The white top shell of a delivery robot, in sun and rain all year. Heights are from the top of the flat roof plate under it, positions from the body's middle.

- It meets a dark band at 4 mm height, 591 mm wide and 927 long, with rounded corners.
- Eight props stand under it, 95 mm to each side, in four rows 170 mm apart, and smaller pillars near the edge. They can be made to any height.
- A lidar's round foot of 106 mm comes through 332 mm ahead of the middle. Its window starts at 74 mm; stay below 60 to keep its view.
- Two head lamps of 117 x 25 mm in the front corners, centred at 10 mm and facing 55 degrees out from straight ahead.
- On the right a separate cover, 362 mm long, reaches in to 191 mm from the centreline. It runs from 319 mm ahead of the middle to 43 behind it, and its lower edge is at 30 mm, over a 6 mm recess.
- Somebody may put a 5 kg bag on it.
- No screws in sight. 50 a year.

For one large, shallow, weatherproof shell at this volume I choose vacuum forming over a single form, in ASA, which stands sunlight well. A router then cuts the lidar's hole, the lamp notches and the opening for the side cover.

The sides lean in 1.5 mm over 39 mm of height, just over 2 degrees, so the shell comes off its form. The upper edge has an 11 mm radius, which keeps the sheet from thinning as it would in a sharp corner. From there the top rises 5.5 mm over the next 60 and ends flat at 49 mm, well under the lidar's window. The flat middle can hold a little water.

The lidar's hole is 114 mm, 4 mm clear all round, for a collar to close. The lamp notches are 119 x 27 mm, 1 mm clear of the lamps all round, with sealant in the gap. At the lamps' own 117 x 25 mm they would have no play, and a formed and routed shell could jam on them. Props and pillars are bonded to the inside, so nothing shows. Between them the 3 mm wall should give about 3 mm under the bag, to be tested.

CAD program (build123d, mm):

```python
"""Roof cap. The nose is toward -y. The top of the roof plate is at z = 803, and the body's middle at y = -15."""

import functools
import math
from build123d import *

SIDES = (-1, 1)  # right, left
X = Vector(1, 0, 0)
Z = Vector(0, 0, 1)
CUT = Mode.SUBTRACT
MID, CORNER_X, CORNER_Y, CORNER_R, END_BOW, SIDE_BOW = -15, 158, 326, 100, 6, 3
WALL = 3
BAND_TOP = 807
ROOF_TOP = 852
EAVE = 29
CAP = [(EAVE, BAND_TOP + 0.5), (EAVE - 1.5, 846.5, 11), (-32, ROOF_TOP, 60), (-50, ROOF_TOP)]
HEAD_LAMP, HEAD_LAMP_HEADING, HEAD_LAMP_Z, LAMP_CORNER = (117, 25), 55, 813, 5
LAMP_PLAY = 1  # all round each lamp, filled with sealant
ROOF_COVER_X, ROOF_COVER_Y, ROOF_SLOT = -190, (-335, 29), (827, 833)
LIDAR_Y = -347
LIDAR_HOLE = 114


def sin(angle):
    return math.sin(math.radians(angle))


def cos(angle):
    return math.cos(math.radians(angle))


def place(at, z=Z, x=None):
    """A frame at a point, with its z along a direction."""
    z = Vector(z).normalized()
    return Plane(at, x_dir=x or (X if abs(z.X) < 1e-9 else Z.cross(z)), z_dir=z).location


def rounds(points, d, z0, z1, mode=Mode.ADD):
    with Locations(*[(p[0], p[1], (z0 + z1) / 2) for p in points]):
        Cylinder(d / 2, abs(z1 - z0), mode=mode)


def holes(points, d, z0, z1):
    rounds(points, d, z0, z1, CUT)


def prism(sketch, z0, z1, mode=Mode.ADD, plane=Plane.XY):
    extrude(plane.offset(z0) * sketch, z1 - z0, dir=plane.z_dir, mode=mode)


def outline(points):
    """A polygon; a third number rounds that corner."""
    with BuildSketch() as s:
        with BuildLine():
            Polyline(*[p[:2] for p in points], close=True)
        make_face()
        for p in points:
            if len(p) > 2:
                fillet(s.vertices().sort_by_distance((*p[:2], 0))[0], p[2])
    return s.sketch


def window(size, radius=None, grow=0, at=(0, 0)):
    """A rounded rectangle; without a radius its ends are half round."""
    w, h = size[0] + 2 * grow, size[1] + 2 * grow
    with BuildSketch() as s:
        with Locations(at):
            if radius:
                RectangleRounded(w, h, radius + grow)
            elif w == h:
                Circle(w / 2)
            else:
                SlotOverall(w, h)
    return s.sketch


END_R, SIDE_R = CORNER_X / sin(END_BOW), CORNER_Y / sin(SIDE_BOW)


def skin_at(heading, d=0):
    """The place of the outline that faces that way."""
    h = min(abs(heading), 180 - abs(heading))
    x, y = CORNER_X, CORNER_Y
    if h < END_BOW:
        x, y = END_R * sin(h), y + END_R * (cos(h) - cos(END_BOW))
    if h > 90 - SIDE_BOW:
        x, y = x + SIDE_R * (sin(h) - cos(SIDE_BOW)), SIDE_R * cos(h)
    return math.copysign(x + (CORNER_R + d) * sin(h), heading), MID - math.copysign(y + (CORNER_R + d) * cos(h), 90 - abs(heading))


def outward(heading):
    return Vector(sin(heading), -cos(heading), 0)


def on_skin(heading, d, z):
    """A frame on the skin: z outward, y up."""
    return place((*skin_at(heading, d), z), outward(heading), Z.cross(outward(heading)))


@functools.cache
def plan(d=0, lean=0):
    """The body's outline; lean brings the tail forward."""
    r, joints = CORNER_R + d, []
    with BuildSketch() as s:
        with BuildLine():
            for end, cy in ((-1, CORNER_Y), (1, CORNER_Y - lean)):
                bow = math.degrees(math.asin(cy / SIDE_R))
                cx = CORNER_X + SIDE_R * (cos(bow) - cos(SIDE_BOW))
                corner = [(cx + r * sin(a), MID + end * (cy + r * cos(a))) for a in (END_BOW, 45, 90 - bow)]
                ThreePointArc(corner[0], (0, MID + end * (cy + r + cx * sin(END_BOW / 2) / cos(END_BOW / 2))), (-corner[0][0], corner[0][1]))
                for side in SIDES:
                    ThreePointArc(*[(side * x, y) for x, y in corner])
                joints.append(corner[2])
            for side in SIDES:
                ThreePointArc(*[(side * x, y) for x, y in (joints[0], skin_at(90, d), joints[1])])
        make_face()
    return s.sketch


def inset(profile, by):
    """A profile moved square to itself into the body."""
    ways = [(Vector(*b[:2]) - Vector(*a[:2])).normalized() for a, b in zip(profile, profile[1:])]
    moved = []
    for point, a, b in zip(profile, ways[:1] + ways, ways + ways[-1:]):
        spot = Vector(*point[:2]) + Z.cross(a + b) * (by / (1 + a.dot(b)))
        if a == b and abs(a.Y) > 0.5:
            spot = Vector(point[0] - by / a.Y, point[1])
        moved.append((spot.X, spot.Y, *[r - math.copysign(by, a.cross(b).Z) for r in point[2:]]))
    return moved


def all_round(section, mode=Mode.ADD):
    """Sweeps a closed (d, z) section round the body."""
    path = plan().faces()[0].outer_wire()
    start, way = path @ 0, path % 0
    out = way.cross(Z) if way.cross(Z).dot(start) > 0 else Z.cross(way)
    blend = lambda e: Edge.make_spline([e @ 0, e @ 0.5, e @ 1], [e % 0, e % 1])
    face = Face(Wire([blend(e) if e.geom_type == GeomType.CIRCLE else e for e in outline(section).edges()]))
    sweep(Plane(start, out, out.cross(Z)) * face, path, binormal=None, is_frenet=True, mode=mode)


def wall_of(profile, start=0, thickness=WALL):
    return inset(profile, start) + inset(profile, start + thickness)[::-1]


HEAD_LAMPS = [on_skin(side * HEAD_LAMP_HEADING, EAVE, HEAD_LAMP_Z) for side in SIDES]


def head_lamp_notches():
    for frame in HEAD_LAMPS:
        prism(window(HEAD_LAMP, LAMP_CORNER, LAMP_PLAY), -22, 5, CUT, Plane(frame))


def roof_cover_plan(grow=0):
    return window((200, ROOF_COVER_Y[1] - ROOF_COVER_Y[0]), 12, grow, (ROOF_COVER_X - 100, sum(ROOF_COVER_Y) / 2))


@functools.cache
def roof_shell(start=0):
    with BuildPart() as p:
        all_round(wall_of(CAP, start))
        prism(plan(-45), ROOF_TOP - start - WALL, ROOF_TOP - start)
    return p.part


with BuildPart() as p:
    add(roof_shell())
    holes([(0, LIDAR_Y)], LIDAR_HOLE, 840, 860)
    prism(roof_cover_plan(), ROOF_SLOT[0], 860, CUT)
    head_lamp_notches()

result = p.part
```
